Fifteen 1.5 ml tubes are to be heated to 100 °C in a removable holder, 3,000 of which are needed a year. The tubes are 10.8 mm across and 39 to 41 mm long, and taper over their lowest 18 mm to a tip of 2 mm radius. The holder drops into a plastic collar with an opening of 71.8 by 47.8 mm, sits on a flat hot plate 32 mm below the collar's top, and should end flush with it. From the centre, the plate has M2.5 threads at (−21, −7.5) and (21, 7.5) for 30 mm cap screws, which should enter it by 5 mm. A rod with an M5 end, threaded from 2 to 8 mm below its shoulder, lifts the holder out. It must heat fast on 48 W, take 70 N on any tube, and stand ethanol and 121 °C steam.

Heat must cross quickly and the mass must stay low, so the holder is aluminium 6061, milled and then anodised against cleaning. It comes to about 203 g, or 183 J/K.

At 71 x 47 x 32 mm it clears the collar by 0.4 mm a side and ends flush. The wells stand 3 x 5 at 14 by 15 mm, with at least 3 mm of metal between bores, and 2 mm between their chamfered mouths. Each is 11.0 mm wide for 13 mm, then cones in at 12° a side to a 2.1 mm tip radius, so it follows the tube about 0.1 mm away. A depth of 31 mm leaves a 1 mm floor and 8 mm of tube to grip.

Screws and lifting thread use the spaces between four wells, where a 5 mm bore leaves 2.3 mm of wall below the wells' chamfers. Screw seats 25 mm above the underside give the 5 mm of entry. A well fills the centre, so the M5 thread sits at (7, 7.5) and the block pulls slightly to one side when lifted.

The model, in CadQuery:

```python
"""Block."""

import math
import cadquery as cq

BLOCK_L = 71
BLOCK_W = 47
BLOCK_H = 32
BLOCK_R = 0.6
BLOCK_BREAK = 0.3
WELL_D, WELL_DEEP, WELL_BORE, WELL_TIP, WELL_LEAD = 11, 31, 13, 2.1, 0.5  # tube 1.5 hole, 0.1 off the tube's wall, cone and tip
WELL_CONE = (WELL_D / 2, WELL_DEEP - WELL_TIP - WELL_BORE)  # from the tip's centre to the bore's foot
WELL_LEAN = math.atan2(*WELL_CONE) - math.asin(WELL_TIP / math.hypot(*WELL_CONE))
WELLS = [(14 * i, 15 * j) for j in (-1, 0, 1) for i in range(-2, 3)]
BLOCK_SCREWS, SCREW_BORE = [(-21, -7.5), (21, 7.5)], 5
SCREW_SEAT = 25
SCREW_HOLE = 2.7
SCREW_LEAD = 3.4
LIFT_AT, LIFT_D, LIFT_CORE, LIFT_THREAD, LIFT_DEEP = (7, 7.5), 5, 4.2, 10, 14  # M5 for the lifting rod


def tip(angle):
    """The point of the well's round tip at an angle below the horizontal."""
    return WELL_TIP * math.cos(angle), WELL_TIP - WELL_DEEP - WELL_TIP * math.sin(angle)


well = (
    cq.Workplane("XZ")
    .moveTo(0, -WELL_DEEP)
    .threePointArc(tip((math.pi / 2 + WELL_LEAN) / 2), tip(WELL_LEAN))
    .lineTo(WELL_D / 2, -WELL_BORE)
    .lineTo(WELL_D / 2, -WELL_LEAD)
    .lineTo(WELL_D / 2 + WELL_LEAD, 0)
    .lineTo(0, 0)
    .close()
    .revolve(360, (0, 0), (0, 1))
)
wells = cq.Workplane("XY").pushPoints(WELLS).eachpoint(lambda loc: well.val().moved(loc))

block = (
    cq.Workplane("XY")
    .rect(BLOCK_L, BLOCK_W)
    .extrude(-BLOCK_H)
    .edges("|Z")
    .fillet(BLOCK_R)
    .pushPoints(BLOCK_SCREWS)
    .hole(SCREW_BORE, BLOCK_H - SCREW_SEAT)
    .pushPoints([LIFT_AT])
    .cboreHole(LIFT_CORE, LIFT_D, LIFT_THREAD, LIFT_DEEP)
    .edges(">Z or <Z")
    .chamfer(BLOCK_BREAK)
    .copyWorkplane(cq.Workplane("XY", origin=(0, 0, SCREW_SEAT - BLOCK_H)))
    .pushPoints(BLOCK_SCREWS)
    .cskHole(SCREW_HOLE, SCREW_LEAD, 118)
    .cut(wells)
)

result = block
```
